Five leads in a 6.4 mm braided sleeve leave a stator on its engine side. This part anchors them, so that a pull never reaches the soldered joints, and earths the core.

Datum: its rivet hole, at radius 27 on the flat steel ring; x outward, z away from the ring.
- Rivet 2.5 mm, head flush.
- A 2.2 mm hole in the 1 mm end plate at x -1, y -5.2 is free for use against turning.
- Coils and pole tips stand up to 7 mm above the ring from x = 7 outward; the sleeve must pass above them, toward +y and 20° outward.
- Engine boss, 12 mm, at x -3.6, y 13.5; spigot from x -5.5 inward.
- Room above the ring: 18 mm.
- Pull on the sleeve: 10 N, any direction.
- One 0.75 mm² earth lead to be soldered to the part and the ring.
- 130 °C oil mist. Quantity: 20,000 a year.

The sleeve has to leave above 7 mm of coils, so the holding loop stands on a leg. Its centre is 11.5 mm up, which puts the underside of the sleeve at about 8.3 mm and the top of the loop at 15.5 mm.

One strip of 1 mm DC01 makes everything in a progressive die, then it is tinned for soldering. The finger is 5.5 mm wide, turned 20°, bent up at 1 mm radius and curled 300° to a 6 mm bore, which squeezes the 6.4 mm sleeve. The worst 10 N pull, inward and up, acts 12.1 mm from the leg's root: 10 x 12.1 / 0.92 mm³ = 132 MPa. That is close to the steel's 140 MPa minimum yield, so it needs a test.

A single rivet would let the clip swing, so a 2 mm peg, half-sheared 0.6 mm out of the foot, enters the plate's hole. At the other end a tag is hemmed over with 1.2 mm inside, to pinch the earth conductor before soldering. It ends 2 mm short of the boss.

The model, in CadQuery:

```python
"""Lead clip."""

import math
import cadquery as cq

RIVET_HOLE = 2.6
SINK_D = 3.8
CLIP_T, CLIP_W, CLIP_FINGER, CLIP_X, CLIP_R, CLIP_CURL = 1, 8, (-8, -2.5), 3.5, 3, 300
FINGER_TURN, LEG_R, LOOP_Z = 20, 1, 11.5  # the finger is turned outward and stands on a leg, so that the sleeve leaves it level above the coils
CLIP_TAG = (3, 5.5)
TAG_X = -3
TAG_R = 0.6
TAG_LEG = 0.8
PEG_AT = (-1, -5.2)
PEG_D = 2
PEG_H = 0.6


def at(x, y):
    turn = math.radians(-FINGER_TURN)
    return (x * math.cos(turn) - y * math.sin(turn), x * math.sin(turn) + y * math.cos(turn))


def polar(centre, radius, angle):
    a = math.radians(angle)
    return (centre[0] + radius * math.cos(a), centre[1] + radius * math.sin(a))


def clip_foot():
    half, tag = CLIP_W / 2, CLIP_TAG[0] - CLIP_T
    root, relief = (at(CLIP_X, y) for y in (CLIP_FINGER[0], CLIP_FINGER[1] + CLIP_T))
    back = root[1] + (root[0] + half) * math.tan(math.radians(FINGER_TURN))
    return (
        cq.Workplane("XY")
        .polyline([(-half, back), root, relief, (half, relief[1]),
                   (half, CLIP_TAG[1]), (TAG_X, CLIP_TAG[1]), (TAG_X, tag), (-half, tag)])
        .close()
        .extrude(CLIP_T)
        .edges("|Z and (<X or >X)")
        .fillet(0.8)
    )


def clip_finger():
    heel = (CLIP_X, LEG_R + CLIP_T)
    leg_x = CLIP_X + LEG_R  # inner face of the leg
    loop = (leg_x + CLIP_T + CLIP_R, LOOP_Z)
    middle, end = 180 - CLIP_CURL / 2, 180 - CLIP_CURL
    return (
        cq.Workplane("XZ", origin=(0, CLIP_FINGER[1], 0))
        .moveTo(CLIP_X, 0)
        .threePointArc(polar(heel, LEG_R + CLIP_T, -45), (leg_x + CLIP_T, heel[1]))
        .lineTo(leg_x + CLIP_T, LOOP_Z)
        .threePointArc(polar(loop, CLIP_R, middle), polar(loop, CLIP_R, end))
        .lineTo(*polar(loop, CLIP_R + CLIP_T, end))
        .threePointArc(polar(loop, CLIP_R + CLIP_T, middle), (leg_x, LOOP_Z))
        .lineTo(leg_x, heel[1])
        .threePointArc(polar(heel, LEG_R, -45), (CLIP_X, CLIP_T))
        .close()
        .extrude(CLIP_FINGER[1] - CLIP_FINGER[0])
        .rotate((0, 0, 0), (0, 0, 1), -FINGER_TURN)
    )


def clip_hem():
    mid_z = CLIP_T + TAG_R
    top = mid_z + TAG_R + CLIP_T
    return (
        cq.Workplane("XZ", origin=(0, CLIP_TAG[1], 0))
        .moveTo(TAG_X, 0)
        .threePointArc((TAG_X - TAG_R - CLIP_T, mid_z), (TAG_X, top))
        .lineTo(TAG_X + TAG_LEG, top)
        .lineTo(TAG_X + TAG_LEG, top - CLIP_T)
        .lineTo(TAG_X, top - CLIP_T)
        .threePointArc((TAG_X - TAG_R, mid_z), (TAG_X, CLIP_T))
        .close()
        .extrude(CLIP_TAG[1] - CLIP_TAG[0])
    )


def make_lead_clip():
    peg = cq.Workplane("XY").center(*PEG_AT).circle(PEG_D / 2).extrude(-PEG_H)
    return (
        clip_foot()
        .faces(">Z")
        .workplane(origin=(0, 0, 0))
        .cskHole(RIVET_HOLE, SINK_D, 90)
        .pushPoints([PEG_AT])
        .circle(PEG_D / 2)
        .cutBlind(-PEG_H)
        .union(peg)
        .union(clip_finger())
        .union(clip_hem())
    )


result = make_lead_clip()
```
